Two lengthwise members stand in the belly of a drone, 70 mm either side of the centre line. They tie the frames together and carry the battery floor. Design one that serves both sides.

Datum: y from the nose tip, z from the parting plane.
- Ends: a frame face at y 208 and another at y 823.5.
- Frames crossed: 3 mm thick at y 345, 547 and 597, and 6 mm at y 690. Each is slotted from its lower edge to 14 mm above the shell.
- The shell's inner face lies at about z -85 in front and -134 at y 560.
- The battery floor's underside is at z -73, from y 347 to 474. Two 4.3 kg packs stand on it; a landing adds 3.6 g to their weight.
- A 20 mm strap passes under the floor at y 410.
- A 3 mm bulkhead between batteries and cargo stands on both members at y 475.5, its foot at z -73. It carries the front edge of the cargo floor, and brings about 70 N in such a landing.
- Equipment bosses with tops at z -73 are fixed to the sides at y 260, 318, 714 and 762.
- Volume: 200 a year.

The batteries press with 8.6 x 9.81 x (1 + 3.6) = 388 N, half of it on each keel. The bulkhead adds 35 N to each at its foot. The keel rests on the shell all along, so it works as a standing web and not as a free beam, except over its window. There a strip 12 mm deep, 10 mm at the strap, spans 85 mm between built-in ends. 194 N over the floor's 127 mm is 1.53 N/mm, which gives 1.53 x 85² / 12 = 920 N mm at the ends of the strip and 13 MPa, against some 30 MPa that birch plywood bears along the grain. A 3 mm birch plywood plate, laser cut, is enough, and it slots into plywood frames.

The lower edge follows the shell with a glue gap. The top is straight at z -73 for the floor, the bulkhead and the bosses.

Four notches from above meet the frames' slots from below. 14 mm of keel runs on unbroken under each frame, which keeps the member whole from end to end. The notches also set the frames' spacing during bonding.

A recess 26 mm long and 2 mm deep lets the strap pass under the floor. A rounded window under the batteries saves weight. From y 485.5 to 687 the top drops to z -108.

Being flat, the part fits either side.

CAD program (CadQuery, mm):

```python
"""Keel, drawn flat: x here is the brief's y, aft from the nose tip, and y here is the brief's z, up from the parting plane."""

import math
import cadquery as cq

PLY = 3
BOND = 0.2
BODY = ((40, 36, 26, 44), (120, 85, 77, 77), (200, 127, 117, 97), (300, 166, 152, 115), (420, 195, 175, 129), (560, 208, 177, 137), (700, 191, 159, 131),
        (850, 145, 130, 111), (1000, 96, 101, 85), (1150, 67, 76, 59), (1350, 45, 50, 37), (1550, 31, 35, 24), (1730, 22, 23, 16))
FULLNESS = 2.1  # of the sections; 2 is an ellipse
TAIL_ROUND = 1730
TAIL_END = 1754
BLEND = ((0, 335, 854, 122, 104), (150, 365, 835, 97, 83), (250, 394, 816, 65, 59), (340, 424, 791, 42, 35), (420, 447, 779, 30.5, 17.5), (500, 462, 776, 25.2, 9.2), (560, 463, 776, 25.2, 9.2))
FILLET = 90  # how widely root and fuselage melt into each other
FRAMES = {"Nose": 124.5, "Tilt": 205, "Battery": 345, "Front main": 547, "Rear main": 597, "Rear spar": 690, "Bay": 825, "Leg": 1113.5, "Aft leg": 1164.5, "Tail": 1380}
FRAME_T = {name: 2 * PLY if name in ("Tilt", "Rear spar") else PLY for name in FRAMES}  # the two that carry the rotors are doubled
CARRY_THROUGH = ("Front main", "Rear main", "Rear spar")
KEEL_X = 70
KEEL_TOP = -73
KEEL_LAP = 14
BATTERY_Y = 410
BULKHEAD_Y = 475.5
STRAP_W = 20


def curve(rows):
    """A natural cubic spline through the rows: gives their other columns at any value of the first."""
    xs, steps = [r[0] for r in rows], [b[0] - a[0] for a, b in zip(rows, rows[1:])]
    columns = []
    for ys in list(zip(*rows))[1:]:
        bends = [0.0] * len(rows)
        for _ in range(40):
            for k in range(1, len(rows) - 1):
                kink = (ys[k + 1] - ys[k]) / steps[k] - (ys[k] - ys[k - 1]) / steps[k - 1]
                bends[k] = (6 * kink - steps[k - 1] * bends[k - 1] - steps[k] * bends[k + 1]) / (2 * (steps[k - 1] + steps[k]))
        columns.append((ys, bends))

    def at(x):
        k = min(max(sum(start <= x for start in xs) - 1, 0), len(steps) - 1)
        b = (x - xs[k]) / steps[k]
        a = 1 - b
        return [a * ys[k] + b * ys[k + 1] + ((a**3 - a) * m[k] + (b**3 - b) * m[k + 1]) * steps[k] ** 2 / 6 for ys, m in columns]
    return at


body_row = curve(BODY)
blend_row = curve(tuple((-x, *rest) for x, *rest in BLEND[:0:-1]) + BLEND)


def crowded(a, b, steps):
    """Values from a to b that crowd at both ends, where a section turns fastest."""
    return [(a + b) / 2 - (b - a) / 2 * math.cos(math.pi * k / steps) for k in range(steps + 1)]


def aerofoil(y, leading, trailing):
    u = (y - leading) / (trailing - leading)
    return 6.6 * u * (1 - u) * (abs(1 - u) + 0.02)


def fuselage_form(x, y, side):
    half, height, depth = body_row(min(max(y, BODY[0][0]), TAIL_END + 10))
    ends = (max(y - TAIL_ROUND, 0) / (TAIL_END - TAIL_ROUND)) ** 2 + (max(90 - y, 0) / 40) ** 2
    hull = height**2 * (1 - abs(x / half) ** FULLNESS - ends)
    leading, trailing, up, down = blend_row(x)
    root = up**2 * aerofoil(y, leading, trailing)
    square = max(hull, root) + FILLET**2 * math.log1p(math.exp(-abs(hull - root) / FILLET**2))
    share = math.exp((hull - square) / FILLET**2)
    return square if side > 0 else square * (share * depth / height + (1 - share) * down / up) ** 2


def edge_between(inside, near, far):
    """The last value on the way from near to far at which inside() is still positive."""
    if inside(far) > 0:
        return far
    for _ in range(26):
        middle = (near + far) / 2
        near, far = (middle, far) if inside(middle) > 0 else (near, middle)
    return near


def height(form, x, y, side):
    return side * math.sqrt(max(form(x, y, side), 0))


def depth_under(form, x, y, z):
    """How far a point lies inside the skin."""
    side = 1 if z >= 0 else -1
    square = form(x, y, side)
    return (square - z * z) / math.hypot((form(x + 0.01, y, side) - square) / 0.01, (form(x, y + 0.01, side) - square) / 0.01, 2 * z, 1e-6)


def underside(form, x, near, far, thick=PLY, steps=40, gap=BOND):
    """The lower edge of a plate that stands lengthwise at x inside a skin, from near to far, a glue line clear of the skin on both faces."""
    def inside(u, v):
        return min(depth_under(form, x + w, u, v) for w in (-thick / 2, thick / 2)) - gap
    return [(u, edge_between(lambda v: inside(u, v), 0, -200)) for u in crowded(near, far, steps)]


def beside(name, side):
    """A glue line ahead of or behind a frame."""
    return FRAMES[name] + side * (FRAME_T[name] + BOND) / 2


def window(x0, x1, y0, y1):
    """The cutter for an opening in the plate."""
    return cq.Workplane("XY", origin=((x0 + x1) / 2, (y0 + y1) / 2, 0)).box(abs(x1 - x0), abs(y1 - y0), 2 * PLY)


def keel_lap(name):
    """The height at which a keel and a frame meet in their slots."""
    return height(fuselage_form, KEEL_X, FRAMES[name], -1) + KEEL_LAP


front, back = beside("Tilt", 1), beside("Bay", -1)
keel = (
    cq.Workplane("XY")
    .spline(underside(fuselage_form, KEEL_X, front, back))
    .lineTo(back, KEEL_TOP)
    .lineTo(front, KEEL_TOP)
    .close()
    .extrude(PLY / 2, both=True)
)
for name in ("Battery", *CARRY_THROUGH):
    keel = keel.cut(window(beside(name, -1), beside(name, 1), keel_lap(name), 0))

result = (
    keel
    .cut(window(BATTERY_Y - STRAP_W / 2 - 3, BATTERY_Y + STRAP_W / 2 + 3, KEEL_TOP - 2, 0))
    .cut(window(BULKHEAD_Y + 10, beside("Rear spar", -1), -108, 0))
    .cut(window(380, 465, -108, KEEL_TOP - 12).edges("|Z").fillet(11))
)
```
